A panel-washing robot drives off its cart's track onto a row of solar modules. This flap bridges the gap and must follow the row as the cart rises or sinks.

- It hinges on an 8 mm pin in a square tube, 50 outside and 44 inside, 12 behind the tube's end and 19 under its top.
- The row's frame begins about 200 from the pin.
- Its tip must move freely from 55 below the tube's top to 100 above it, sinking by its own weight, and must not hang lower than 80.
- One robot wheel at a time crosses it: 175 N, 125 diameter, 40 wide.
- It must not scratch or load the modules more than the wheel does.
- Wet, outdoors.
- 40 a year.

Where the flap lies on the row it should be thin, and where it spans the gap it should be stiff. One folded blank of 4 mm 5052 does both. It is a channel, 41 wide and 30 deep, that ends in a flat tongue 25 × 50. With the rubber pad under the tongue, the wheel meets a step of only 7 mm.

If just the tip touches, the tongue's root carries 140 N × 50 mm = 7 N m, or 105 MPa.

Two ears reach into the tube with 1.5 mm of room each side. Their tails meet the underside of its top when the flap hangs at 15°, which puts the tip 65 down, and the lower edge of its pad 72. Going up, the channel's root meets the tube's end with the tip at about 125.

The 8.3 mm pivot is drilled through both ears after folding, so they line up. The shoe is tumbled and anodised.

When the flap slopes down to the row, it stands on the edge of its tip. Bare, that edge would scratch the modules: it would press up to 175 N onto the glass through 13 mm of hard metal, where the wheel has a soft tread 40 wide. So a pad of EPDM rubber, 25 × 50, 3 mm thick and of 70 Shore A (about 5.5 MPa), is cut to the tongue's outline and glued under it after anodising, flush with its tip. Even at 15°, and with only the 13 mm of straight edge counted, the wheel presses it in by √(2 × 175 × 3 × tan 15° / (5.5 × 13)) = 2 mm, so the metal stays 1 mm off the glass.

The other track's shoe ends in the same tongue, and the same pad is asked of its designer.

The model, in build123d, of the folded shoe without its pad:

```python
"""Low shoe, drawn upside down: its top face lies on z = 0, and z points down in use.
The pin's axis runs along x at y = 0, z = 19; y points toward the tip."""

import math
from build123d import *

LANDING = (50, 50, 3)
SHOE, SHOE_T, SHOE_SECTION, SHOE_TONGUE = 250, 4, (41, 30), 50  # length from the pivot, thickness, the folded channel, and what lies on the row
SHOE_PIVOT, SHOE_PIN, SHOE_GAP, SHOE_DROP = (12, 19), 8, 8, 15  # behind the track's end and under its top; the gap to the track; the angle at which it hangs
CHEEK, CHEEK_FLARE = 42, (30, 35)  # for the other track's shoe, which has a guiding cheek; without effect here


def sin(angle):
    return math.sin(math.radians(angle))


def cos(angle):
    return math.cos(math.radians(angle))


def at(origin, z=(0, 0, 1), x=None):
    """A place by its origin and the way that its z and x point."""
    return Plane(origin=origin, z_dir=z, x_dir=x or ((0, 1, 0) if abs(z[0]) > 0.9 else (1, 0, 0))).location


SHOE_ROOT = SHOE_PIVOT[0] + SHOE_GAP
DOWN = (Align.CENTER, Align.CENTER, Align.MAX)


def drill(d, depth, *places):
    """Holes in the piece being built, each from its place against that place's z."""
    with Locations(*places):
        Cylinder(d / 2, depth, align=DOWN, mode=Mode.SUBTRACT)


def bent(plane, points, t, r=None):
    """The section of a folded sheet from its middle line; the inside radius is one thickness unless given."""
    with BuildSketch() as section:
        with BuildLine():
            FilletPolyline(*points, radius=(r or t) + t / 2)
        trace(line_width=t)
    return plane * section.sketch


cheek = False

(width, depth), below, t, (flare, angle) = SHOE_SECTION, SHOE_PIVOT[1], SHOE_T, CHEEK_FLARE
x, end, bend = (width - t) / 2, SHOE - SHOE_TONGUE, 2 * t
tail = (below - LANDING[2] - (below - bend) * cos(SHOE_DROP)) / sin(SHOE_DROP)
ear = [(-tail, bend), (SHOE_GAP, bend), (SHOE_GAP, below - t), (SHOE_ROOT, below - t), (SHOE_ROOT, depth), (-tail, depth)]
with BuildPart() as piece:
    extrude(bent(Plane.XZ.offset(-SHOE_ROOT), [(-x, depth), (-x, t / 2), (x, t / 2), (x, depth)], t), amount=end - SHOE_ROOT, dir=(0, 1, 0))
    with BuildSketch(Plane.YZ.offset(-x), Plane.YZ.offset(x)):
        Polygon(*ear, align=None)
    extrude(amount=t / 2, both=True)
    with BuildSketch() as tongue:
        with Locations((0, end)):
            Rectangle(width - 2 * bend, SHOE_TONGUE, align=(Align.CENTER, Align.MIN))
        fillet([corner for corner in tongue.vertices().group_by(Axis.Y)[-1] if corner.X > 0 or not cheek], 6)
    extrude(amount=t)
    if cheek:
        extrude(bent(Plane.XZ.offset(-end), [(3 * t - x, t / 2), (-x, t / 2), (-x, CHEEK), (-x - flare * sin(angle), CHEEK + flare * cos(angle))], t), amount=SHOE_TONGUE, dir=(0, 1, 0))
    drill(SHOE_PIN + 0.3, width, at((width / 2, 0, below), (1, 0, 0)))

result = piece.part  # a pad of 3 mm EPDM, a piece of its own, is glued under the tongue after anodising
```
